- One of two sliding fingers of an air gripper; 10,000 a year. Heights are from the floor of its guide channel. Y runs outward from the gripping face, with the finger closed.
- Guide: channel 7.4 mm wide, ending at Y 8.9; two rows of six 1.5 mm balls, centres at X ±3.35, height 1.55. Travel is 2.09 mm outward.
- A blind slot in the channel floor, 2.5 mm wide and 1 mm deep, ends at Y 7.3. It can hold the finger back when the guide is off.
- Drive: a 2.98 mm ball head at Y 1, height 0.8 to 0.9.
- A 0.5 mm plate on each end keeps the balls in, with two M1 screws at X ±1.6, height 2.8. The inner plate's outer face lies at Y −5.6.
- Customer's jaws, on either face: M2.5 screws at heights 7.8 and 13.
- Loads: 30 N along Y at height 22.8; 58 N pull.
- Light dust, no wash.

Ten thousand small T-shaped pieces with hard tracks suit metal injection moulding in stainless 420. The finger is moulded on its side, drilled and tapped, hardened, then ground on tracks, socket and jaw faces.

The base is 11 mm long. Six balls take 9 mm, and the other 2 mm let the row roll half the finger's travel. Each track is a gothic arch with a 0.3 mm lead-in at both ends for feeding in balls.

The post is 6 × 3.8 mm. Its weakest section is at the lower jaw hole: 30 N × 15 mm over (6 − 2.5) × 3.8² / 6 gives 53 MPa, or about 55 with the chamfers, little for hardened steel. The jaw holes go right through, so jaws fit on either face.

A 3 mm socket under the base takes the drive head within 0.8 mm of the ball centres' height, so the push hardly tips the finger. A 2 mm peg, 0.9 mm high, runs in the floor slot.

The part in OpenSCAD (millimetres):

```openscad
// Finger. Z = 0 is the underside of its base, 0.2 above the floor of the guide channel.

$fn = 96;
eps = 0.01;

PITCH = [[1, 0.25], [1.6, 0.35], [2, 0.4], [2.5, 0.45], [3, 0.5]];  // ISO metric coarse
DRILL_POINT = 118;
MOUTH = 0.15;  // chamfer at a tapped hole
LEAD_IN = 0.3;
REAM_ROOM = 0.6;  // drilled beyond a blind reamed length
PIN_Y = 7.6;
GUIDE_L = 29;
GUIDE_H = 5.9;
CHANNEL_DEPTH = 2.8;
BALL_D = 1.5;  // the balls are picked by gauge for a preload of 0 to 0.003
TRACK_X = 3.35;
TRACK_Z = 4.65;
CONTACT_ANGLE = 45;
ARCH_R = 0.8;  // gothic arch
TRACK_DEPTH = 0.8;  // grease groove between the flanks, from the ball's centre
TRACK_ROOT_R = 0.5;
GAP = 11.2;
FINGER_STROKE = 2;  // the stroke is the least that a finger makes under load
FINGER_W = 6;
POST_T = 3.8;
FINGER_H = 15.7;
BASE_H = 4;
BASE_OUT = 5.9;  // from the gripping face
FINGER_LIFT = 0.2;
POST_ROOT_R = 0.5;
FINGER_EDGE = 0.15;
JAW = 2.5;  // M2.5 for the user's jaws
JAW_MOUTH = 0.25;
JAW_FROM_TIP = 2.9;
JAW_PITCH = 5.2;
SOCKET_D = 3;
SOCKET_DEPTH = 1.5;
PEG_D = 2;  // keeps finger and balls in the guide while that is off the body
PEG_H = 0.9;
PEG_Y = 3.9;
STOPPER_T = 0.5;
SCREW = 1;
SCREW_X = 1.6;
SCREW_Z = 2.6;
SCREW_THREAD = 2.5;
SCREW_DRILL = 3.1;
EDGE = 0.2;
ARCH_OFFSET = (ARCH_R - BALL_D / 2) * cos(CONTACT_ANGLE);  // of each flank's centre from the ball's
FLOOR = GUIDE_H - CHANNEL_DEPTH;
FINGER_TRACK_Z = TRACK_Z - FLOOR - FINGER_LIFT;
BASE_IN = GAP / 2 - STOPPER_T;  // the inner stoppers meet, so the air holds the closed fingers without play
SOCKET_Y = PIN_Y - FINGER_STROKE / 2 - GAP / 2;
JAW_HOLES = [FINGER_H - JAW_FROM_TIP, FINGER_H - JAW_FROM_TIP - JAW_PITCH];

// The tap drill.
function core(thread) = thread - lookup(thread, PITCH);

// The drill that goes before a reamer or a grinding pin.
function pilot(d) = d - 0.1;

// The length of a drill's point.
function point(d) = d / 2 / tan(DRILL_POINT / 2);

// A hole down from Z = 0 with a 90 degree chamfer at its mouth.
module chamfered_hole(d, depth, mouth) {
    translate([0, 0, -depth])
        cylinder(d = d, h = depth + eps);
    translate([0, 0, -mouth])
        cylinder(r1 = d / 2, r2 = d / 2 + mouth + eps, h = mouth + eps);
}

// A chamfered thread; a blind one has the tap drill's hole beyond it.
module tapped_hole(thread, length, drilled = 0, mouth = MOUTH) {
    chamfered_hole(thread, length, mouth);
    if (drilled > 0)
        drilled_hole(core(thread), drilled);
}

module drilled_hole(d, depth) {
    rotate_extrude()
        polygon([[0, eps], [0, -depth - point(d)], [d / 2, -depth], [d / 2, eps]]);
}

// A blind fitting hole with a lead-in, and the pilot's hole beyond it.
module pin_hole(d, depth) {
    chamfered_hole(d, depth, LEAD_IN);
    drilled_hole(pilot(d), depth + REAM_ROOM);
}

// Across both rows of balls: the gothic arches that they run in, pointing toward the middle.
module tracks() {
    for (side = [0, 1])
        mirror([side, 0]) {
            intersection_for(s = [-1, 1])
                translate([TRACK_X + ARCH_OFFSET, s * ARCH_OFFSET])
                    circle(ARCH_R);
            translate([TRACK_X - (TRACK_DEPTH - TRACK_ROOT_R), 0])
                circle(TRACK_ROOT_R);
        }
}

// A lead-in for the balls at each end of both tracks.
module track_mouths(z, start, end) {
    for (x = [-TRACK_X, TRACK_X], e = [[start, -90], [end, 90]])
        translate([x, e[0], z])
            rotate([e[1], 0, 0])
                translate([0, 0, -eps])
                    cylinder(r1 = BALL_D / 2 + LEAD_IN + eps, r2 = BALL_D / 2 - LEAD_IN,
                             h = 2 * LEAD_IN + eps);
}

// Joins a full outline to the smaller one on both side faces.
module chamfered_sides() {
    hull() {
        linear_extrude(FINGER_W - 2 * FINGER_EDGE, center = true) children(0);
        linear_extrude(FINGER_W, center = true) children(1);
    }
}

module base_outline() {
    translate([-BASE_IN, 0])
        square([BASE_IN + BASE_OUT, BASE_H]);
}

module post_outline() {
    polygon([
        [0, 0], [POST_T, 0],
        [POST_T, FINGER_H - FINGER_EDGE], [POST_T - FINGER_EDGE, FINGER_H],
        [FINGER_EDGE, FINGER_H], [0, FINGER_H - FINGER_EDGE]
    ]);
}

// The fillet between base and post, chamfered along with the side faces.
module post_root() {
    difference() {
        translate([-POST_ROOT_R, BASE_H - POST_ROOT_R, -FINGER_W / 2])
            cube([2 * POST_ROOT_R, 2 * POST_ROOT_R, FINGER_W]);
        translate([-POST_ROOT_R, BASE_H + POST_ROOT_R, 0]) {
            cylinder(r = POST_ROOT_R, h = FINGER_W, center = true);
            for (side = [0, 1])
                mirror([0, 0, side])
                    translate([0, 0, FINGER_W / 2 - FINGER_EDGE])
                        cylinder(r1 = POST_ROOT_R, r2 = POST_ROOT_R + FINGER_EDGE + eps,
                                 h = FINGER_EDGE + eps);
        }
    }
}

// The finger before its holes. Y = 0 is the gripping face.
module finger_blank() {
    difference() {
        rotate([90, 0, 90]) {
            chamfered_sides() {
                base_outline();
                offset(delta = -FINGER_EDGE) base_outline();
            }
            chamfered_sides() {
                post_outline();
                translate([FINGER_EDGE, FINGER_EDGE])
                    square([POST_T - 2 * FINGER_EDGE, FINGER_H - 2 * FINGER_EDGE]);
            }
            post_root();
            translate([POST_T, 0, 0])
                mirror([1, 0, 0])
                    post_root();
        }
        translate([0, 0, FINGER_TRACK_Z])
            rotate([90, 0, 0])
                linear_extrude(GUIDE_L, center = true)
                    tracks();
        track_mouths(FINGER_TRACK_Z, -BASE_IN, BASE_OUT);
    }
    translate([0, PEG_Y, -PEG_H])
        hull() {
            cylinder(r = PEG_D / 2 - EDGE, h = PEG_H + eps);
            translate([0, 0, EDGE])
                cylinder(r = PEG_D / 2, h = PEG_H - EDGE + eps);
        }
}

difference() {
    finger_blank();
    translate([0, SOCKET_Y, 0])
        rotate([180, 0, 0])
            pin_hole(SOCKET_D, SOCKET_DEPTH);
    for (z = JAW_HOLES) {
        translate([0, POST_T, z])
            rotate([-90, 0, 0])
                tapped_hole(JAW, POST_T / 2 + eps, mouth = JAW_MOUTH);
        translate([0, 0, z])
            rotate([90, 0, 0])
                tapped_hole(JAW, POST_T / 2 + eps);
    }
    for (x = [-SCREW_X, SCREW_X], e = [[BASE_OUT, -90], [-BASE_IN, 90]])
        translate([x, e[0], SCREW_Z])
            rotate([e[1], 0, 0])
                tapped_hole(SCREW, SCREW_THREAD, SCREW_DRILL, EDGE);
}
```
